This is the rear cross wall of a rail shuttle's welded chassis. Positions are seen from outside: x from the middle, z above the rail, in mm.
- Side plates: inner faces at x = ±451, 12 thick, each with a slot 12.3 × 36.3 centred at z = 176
- Floor top at z = 36, deck underside at 208; bay walls are welded on at x = ±124 to ±130
- Two 30 mm lift shafts at (±262, 98) are raised in from below. Each has a bearing unit on the wall's outside: two M14 bolts 117 apart, 35° from upright, the upper one outboard. Load about 4 kN.
- Chain idlers beside the side plates reach z = 137, and 142 when slackened.
- A universal joint shaft, 36 across, passes through the wall at x = -375 and rises to z = 125.
- Two bridges, 104 wide, rest at z = 196 over the shafts, with M6 screws 42 either side.
- An idler stud's 24 × 16 tenon slides upright at x = 70, from z = 101 to 143.
- Cable grommets: 48 mm at (±168, 166), 26 mm at (±80, 187)
- Screws into the edges: deck, M4 at x = ±181 and ±345; floor, M6 at x = ±100; tow eye under the floor, M6 at x = 0 and ±40
- On the outside, each on two M4 screws side by side: braking resistor, 164 apart about (-40, 90); range finders, 52 apart about (378, 189) and (-378, 175)
- 200 a year

The wall has to hold two bearing units yet let finished shafts in from below. So it is a flat plate with an archway at each side: full height between x = ±245, open below further out. The opening passes the shaft with 2 mm beside it and 3 mm above, and rises towards the side plates to clear the idlers.

Laser-cut S355, 12 mm thick, suits this: every opening comes from one cut, and the thickness takes M14 threads. Above the shaft 80 mm of height remains. With 4 kN on the 321 mm between x = 130 and the side plate, treated as a simple beam, bending is about 24 MPa.

A tenon at each end, 12 × 36, enters the side plate's slot and places the wall for welding. Notches 105 wide seat the bridges. The upper and lower edges are tapped for bridges, deck, floor and tow eye. Threads are cut after welding, in a jig, so distortion doesn't shift them.

The part in FreeCAD (millimetres):

```python
"""Rear wall, seen from outside: x from the middle, y the height above the rail (the brief's z); z = 0 is the inner face."""

import math
import FreeCAD as App
import Part
from FreeCAD import Vector

SKIRT_Z, DECK_Z = 30, 210
SHELL_T = 2
PLATE_X = 262
CHAIN_PITCH = 12.7
CHAIN_EASE = 0.15  # off the centre distance of two like sprockets
LANE_FACE = 513
AISLE_X = (59.5 * CHAIN_PITCH - CHAIN_EASE) / 2
FLANGE_TO = 50
TIMING_TEETH = (15, 30)
WALL_T = 12
FLOOR_T = 6
FLOOR_Z, WALL_TOP = SKIRT_Z + FLOOR_T, DECK_Z - SHELL_T
SIDE_X = LANE_FACE - FLANGE_TO - WALL_T
ARCHWAY = [(245, FLOOR_Z), (245, 116), (310, 116), (328, 134), (SIDE_X, 145)]  # room for shafts and chains
SIDE_TENON = (176, 36)
TENON_PLAY = 0.3
CABLE_HOLE, CABLE_HOLE_D = (168, 166), 48  # in every cross wall
LEAD_HOLE, LEAD_HOLE_D = (-80, 187), 26  # one in the front wall, two in the rear wall
DECK_SCREW_XS = (181, 345)
END_FLOOR_XS = (-100, 100)
TOW_SCREW_XS = (-40, 0, 40)
SHAFT_Z = 98
BRIDGE_W = 104
BRIDGE_Z = 196
BRIDGE_SCREW = 42
MODULE = 3
PINION_TEETH = 19
GEAR_TEETH = 38
PINION_X = PLATE_X - MODULE * (PINION_TEETH + GEAR_TEETH) / 2
UNIT_LEAN = 35  # of the bearing units from upright
IDLER_TEETH = 13
TENON = (24, 16)
BACK_OFF = 5
RESISTOR, RESISTOR_AT = (150, 60, 30, 164), (-40, 90)
RANGER, RANGER_AT = (40, 32, 36, 52), (AISLE_X, 189)  # looks along the lane, between arch and tyre
PALLET_RANGER_AT = (-AISLE_X, 175)  # its beam is set 5 degrees up, to meet the next pallet
THREAD_PITCH = {3: 0.5, 4: 0.7, 5: 0.8, 6: 1, 8: 1.25, 10: 1.5, 14: 2}
UCFL206 = {"length": 148, "width": 80, "bolts": 117}
SIDES = (-1, 1)
DOWN = (0, 0, -1)


def polar(radius, angle):
    return Vector(radius * math.cos(math.radians(angle)), radius * math.sin(math.radians(angle)), 0)


def circle_of(pcd, count, start=0, centre=(0, 0)):
    points = [Vector(*centre, 0) + polar(pcd / 2, start + k * 360 / count) for k in range(count)]
    return [(p.x, p.y) for p in points]


def through(kind, d, points, thickness):
    return kind, d, [(x, y, thickness) for x, y in points], thickness, DOWN


def drill_depth(d, depth):
    """A blind thread is drilled three pitches deeper."""
    return depth + 3 * THREAD_PITCH[d]


def hole_shapes(*sets):
    shapes = []
    for kind, d, points, deep, way in sets:
        r, way = d / 2, Vector(*way)
        for point in points:
            start = Vector(*point)
            shape = Part.makeCylinder(r, deep, start, way)
            if kind == "blind tap":
                core = r - THREAD_PITCH[d] / 2
                shape = shape.fuse(Part.makeCylinder(core, drill_depth(d, deep) - deep, start + way * deep, way))
            shapes.append(shape)
    return shapes


def screws_of(unit, at=(0, 0)):
    """The two screws in the foot of a bought unit."""
    return circle_of(unit[3], 2, 0, at)


def pitch_radius(teeth):
    return CHAIN_PITCH / 2 / math.sin(math.pi / teeth)


def chain_legs(first, teeth, second, other_teeth, idler):
    """Each straight run and the wrap on the wheel that it meets, in pitches.

    Clockwise from the first sprocket. A wheel outside the loop counts its teeth negative.
    """
    wheels = [(first, teeth), (second, other_teeth), (idler, -IDLER_TEETH)]
    pairs = list(zip(wheels, wheels[1:] + wheels[:1]))
    normals = [math.degrees(math.atan2(b[1] - a[1], b[0] - a[0]) + math.acos((pitch_radius(m) - pitch_radius(n)) / math.dist(a, b)))
               for (a, m), (b, n) in pairs]
    legs = []
    for ((a, m), (b, n)), normal, onward in zip(pairs, normals, normals[1:] + normals[:1]):
        start = Vector(*a, 0) + polar(pitch_radius(m), normal)
        end = Vector(*b, 0) + polar(pitch_radius(n), normal)
        turn = (math.copysign(1, n) * (normal - onward) + 90) % 360 - 90
        legs.append(((end - start).Length / CHAIN_PITCH, turn * abs(n) / 360))
    return legs


def tensioned(first, teeth, second, other_teeth, links, slot_foot):
    """The idler of a new chain stands as far up its slot as the links ask. The rest of the slot takes up wear."""
    idler = slot_foot
    while sum(run + wrap for run, wrap in chain_legs(first, teeth, second, other_teeth, idler)) > links:
        idler = (slot_foot[0], round(idler[1] + 0.1, 1))
    return idler


def tensioner_slot(idler, lowest, way=1):
    """Where the tenon of its stud stands; way is -1 for a wall that is drawn from the other side."""
    (x, z), length, width = idler, TENON[0] + TENON_PLAY, TENON[1] + TENON_PLAY
    x, r = way * x, width / 2
    low = lowest - length / 2 + r
    high = z + BACK_OFF + length / 2 - r
    a, b = Vector(x + r, low, 0), Vector(x + r, high, 0)
    c, d = Vector(x - r, high, 0), Vector(x - r, low, 0)
    wire = Part.Wire([
        Part.LineSegment(a, b).toShape(),
        Part.Arc(b, Vector(x, high + r, 0), c).toShape(),
        Part.LineSegment(c, d).toShape(),
        Part.Arc(d, Vector(x, low - r, 0), a).toShape(),
    ])
    return Part.Face(wire).extrude(Vector(0, 0, WALL_T))


TIMING_SLOT_FOOT = (-70, 101)
TIMING_IDLER = tensioned((PLATE_X, SHAFT_Z), TIMING_TEETH[1], (-PINION_X, SHAFT_Z), TIMING_TEETH[0], 92, TIMING_SLOT_FOOT)
UNIT_BOLTS = circle_of(UCFL206["bolts"], 2, 90 - UNIT_LEAN, (PLATE_X, SHAFT_Z))


def mirrored(points):
    return [(s * x, y) for s in SIDES for x, y in points]


def edge_taps(d, xs, z, depth):
    """Threads in the upper or lower edge of a wall."""
    return "blind tap", d, [(x, z, WALL_T / 2) for x in xs], depth, (0, 1 if z == FLOOR_Z else -1, 0)


def wing_outline(seat):
    """Half a cross wall, from the archway round the side plate's tenon, notched for the bridge down to the height seat."""
    notch = BRIDGE_W / 2 + 0.5
    tenon_low, tenon_high = SIDE_TENON[0] - SIDE_TENON[1] / 2, SIDE_TENON[0] + SIDE_TENON[1] / 2
    return [*ARCHWAY,
            (SIDE_X, tenon_low), (SIDE_X + WALL_T, tenon_low), (SIDE_X + WALL_T, tenon_high), (SIDE_X, tenon_high),
            (SIDE_X, WALL_TOP), (PLATE_X + notch, WALL_TOP), (PLATE_X + notch, seat),
            (PLATE_X - notch, seat), (PLATE_X - notch, WALL_TOP)]


END_WALL_HOLES = [
    through("tap", 14, mirrored(UNIT_BOLTS), WALL_T),
    through("tap", 4, screws_of(RANGER, RANGER_AT) + screws_of(RANGER, PALLET_RANGER_AT), WALL_T),
    edge_taps(6, [s * PLATE_X + k * BRIDGE_SCREW for s in SIDES for k in SIDES], BRIDGE_Z, 12),
    edge_taps(4, [s * x for s in SIDES for x in DECK_SCREW_XS], WALL_TOP, 10),
    edge_taps(6, END_FLOOR_XS, FLOOR_Z, 12),
    edge_taps(6, TOW_SCREW_XS, FLOOR_Z, 14),
]
REAR_WALL_HOLES = END_WALL_HOLES + [through("tap", 4, screws_of(RESISTOR, RESISTOR_AT), WALL_T)]

wing = wing_outline(BRIDGE_Z)
outline = wing + [(-x, y) for x, y in reversed(wing)]
wire = Part.makePolygon([Vector(x, y, 0) for x, y in outline + outline[:1]])
wall = Part.Face(wire).extrude(Vector(0, 0, WALL_T))

# the corners of both archways
corners = [e for e in wall.Edges
           if (round(abs(e.CenterOfMass.x), 3), round(e.CenterOfMass.y, 3)) in ARCHWAY[1:4]]
wall = wall.makeFillet(8, corners)

openings = [tensioner_slot(TIMING_IDLER, TIMING_SLOT_FOOT[1], -1)]
for (x, y), d in ((CABLE_HOLE, CABLE_HOLE_D), (LEAD_HOLE, LEAD_HOLE_D)):
    openings += [Part.makeCylinder(d / 2, WALL_T, Vector(s * x, y, 0)) for s in SIDES]

result = wall.cut(openings + hole_shapes(*REAR_WALL_HOLES))
Part.show(result)
```
